Needed: 10,000 pivot pins a year for the sprung latches of a lifting hook. The pin goes in from one side and must never come out.

In order from the entry side, it passes through:

1. a latch cheek 2 mm thick with an 8 mm hole;
2. a spring coil of 11.3 mm bore, which sits off centre and has to be lifted into line;
3. a fixed lug 6 mm thick, in the middle, with an 8 mm hole;
4. a second coil like the first;
5. the far cheek, 2 mm thick, with a 6.1 mm hole countersunk at 90° on its inside to 7.9 mm.

The cheeks measure 23 mm over their outsides. The latch must turn freely on the lug, and fastening the pin must not squeeze the cheeks together. A snagged sling loads the pin with 1.4 kN across the lug, shared by the two cheeks. The hook works outdoors.

Since the cheeks must not be drawn together, the pin clamps only the far one. Its 7.9 mm shank ends in a 45° shoulder that seats in the countersink. A 6 mm spigot goes on through the cheek, and its end is formed into a 9 mm tail by orbital riveting. The near cheek stays free under the 10 mm head, with 0.3 mm of play.

Each cheek takes 0.7 kN about 9 mm from the load in the lug. That is 6.3 N m, or 130 MPa in the 7.9 mm shank.

The material is C10C, soft enough to head cold and to rivet, and zinc plated against rust. Cold heading forms the head and the step without machining.

As headed, the spigot is longer by the metal of the tail and ends in a 4 mm point. Point and coned shoulder lift the coils into line and find the holes. Head and tail are low domes with small flats, and a 0.25 mm radius eases the corner under the head.

CAD program (OpenSCAD, mm):

```openscad
// Rivet. As set, or as headed, with the tail's metal still in a longer, pointed spigot.

$fn = 96;

PIVOT_HOLE = 8;
LATCH_WIDTH = 23;
CHEEK_T = 2;
RIVET_D = PIVOT_HOLE - 0.1;
SPIGOT_D = 6;
CONE = (RIVET_D - SPIGOT_D) / 2;  // the 45 degree shoulder lifts the coils and finds the holes
POINT_D = 4;  // lead-in on the blank
POINT_H = 2;
HEAD_PLAY = 0.3;
HEAD_D = 10;
HEAD_H = 2.5;
HEAD_FLAT = 4.5;
HEAD_RIM = 0.5;
TAIL_D = 9;
TAIL_H = 2;
NECK_R = 0.25;
SHOULDER = HEAD_PLAY + LATCH_WIDTH - CHEEK_T;

// Points of the counterclockwise arc of radius r from a to b.
function arc(a, b, r) =
    let (
        d = b - a,
        half = norm(d) / 2,
        centre = (a + b) / 2 + [-d.y, d.x] / norm(d) * sqrt(r * r - half * half),
        start = atan2(a.y - centre.y, a.x - centre.x),
        sweep = 2 * asin(half / r),
        n = ceil(sweep * $fn / 360)
    )
    [for (i = [0 : n]) centre + r * [cos(start + sweep * i / n), sin(start + sweep * i / n)]];

// Half profile of a low dome with a flat top, standing on z = 0.
function rivet_head(diameter, height) = concat(
    [[0, 0], [diameter / 2, 0]],
    arc([diameter / 2, HEAD_RIM], [HEAD_FLAT / 2, height], diameter / 2),
    [[0, height]]
);

// Volume of a half profile turned about the axis.
function turned_volume(points) =
    let (
        n = len(points),
        slices = [
            for (i = [0 : n - 1])
                let (p = points[i], q = points[(i + 1) % n])
                (p.x * p.x + p.x * q.x + q.x * q.x) * (q.y - p.y)
        ]
    )
    PI / 3 * (slices * [for (s = slices) 1]);

riveted = true;

head = rivet_head(HEAD_D, HEAD_H);
tail = rivet_head(TAIL_D, TAIL_H);
point = [[0, 0], [SPIGOT_D / 2, 0], [POINT_D / 2, POINT_H], [0, POINT_H]];
end = SHOULDER + CHEEK_T
    + (riveted ? 0 : (turned_volume(tail) - turned_volume(point)) / (PI * pow(SPIGOT_D, 2) / 4));

// Half profile of the shank, flaring into the head with the neck's fillet.
shank = concat(
    [
        [0, 0],
        [0, -end],
        [SPIGOT_D / 2, -end],
        [SPIGOT_D / 2, -SHOULDER - CONE],
        [RIVET_D / 2, -SHOULDER]
    ],
    [for (a = [180 : -7.5 : 90]) [RIVET_D / 2 + NECK_R + NECK_R * cos(a), -NECK_R + NECK_R * sin(a)]]
);

module rivet() {
    rotate_extrude()
        union() {
            polygon(shank);
            polygon(head);
            translate([0, -end])
                mirror([0, 1])
                    polygon(riveted ? tail : point);
        }
}

rivet();
```
